Two optical units lie side by side in half-round seats of a cast transceiver housing, and this part must close the open half so that they cannot lift out. Each has a 3.0 mm neck in a groove 0.8 mm wide; the necks are 6.25 mm apart, with their axes 3.2 mm from the cover that later closes the housing. At the cover the housing walls are 11.04 mm apart, closing in by 0.5° a side toward the axes, and a central wall stands 0.63 mm behind the grooves' front faces, closing in to 0.60 mm at the axes, where the wall between the fibre ports is flush with those faces. Fibre plugs push each unit rearward with up to 6 N, partly onto this part; it works at 0 to 70 °C, and 500,000 are needed a year.

A flat plate is enough, so it is blanked from 0.5 mm stainless strip, 304, and tumbled. That thickness enters the 0.8 mm grooves freely and leaves 0.13 mm at the cover to the central wall, which backs the plate if the plugs push it past its grip. That wall leans in by 0.5°, so 0.10 mm is left at the plate's inner edge, and the plate can give by about that much before the wall holds it. Strip of 0.6 mm would leave only 0.003 mm there, and just 0.02 mm over its nominal thickness it would jam before the plate is home.

Two half-round cut-outs of 3.0 mm fit the necks. The plate is 3.15 mm high: it reaches from the cover to 0.05 mm short of the axes, so it does not bottom on the housing's own seats.

Its ends lean by the same 0.5° as the walls and are 0.02 mm oversize a side. It therefore goes in easily at first and grips over the last 2.3 mm of the stroke (0.02 / tan 0.5°), without screws or adhesive. The cover then keeps it from backing out. Corners of 0.3 mm radius ease its entry.

CAD program (FreeCAD, mm):

```python
"""Optics retainer. Pressed in between the walls, it clamps the necks of both optical units in the cradle.

Drawn lying flat: y = 2.4 is the edge at the cover, y = 5.6 the necks' axes, and z = 0 the face toward the plugs.
"""

from math import radians, tan
import FreeCAD as App
import Part
from FreeCAD import Vector

PLAY = 0.1
ROOT_R = 0.3
PORT, PORT_Y, PORT_Z = 4.69, 3.125, 5.6
PORT_TOP = PORT_Z + PORT / 2
PORTS = -PORT_Y, PORT_Y
DRAFT = 0.5
BED_Z = 2.4
SEAT_D = 3.0
LEAN = tan(radians(DRAFT))
BAY_Y = PORT_Y + PORT / 2 + PORT_TOP * LEAN
RETAINER_T, RETAINER_GRIP = 0.5, 0.02  # clears the leaning central wall; pressed in between the walls, a side

low, high = BED_Z, PORT_Z - PLAY / 2
low_y, high_y = (BAY_Y - z * LEAN + RETAINER_GRIP for z in (low, high))

seats = [Part.makeCylinder(SEAT_D / 2, RETAINER_T, Vector(y, PORT_Z, 0)) for y in PORTS]

corners = [(-low_y, low), (low_y, low), (high_y, high), (-high_y, high)]
outline = Part.makePolygon([Vector(x, y, 0) for x, y in corners + corners[:1]])
retainer = Part.Face(outline).extrude(Vector(0, 0, RETAINER_T))
upright = [edge for edge in retainer.Edges if edge.BoundBox.ZLength > RETAINER_T / 2]
retainer = retainer.makeFillet(ROOT_R, upright).cut(seats)

result = retainer
Part.show(result)
```
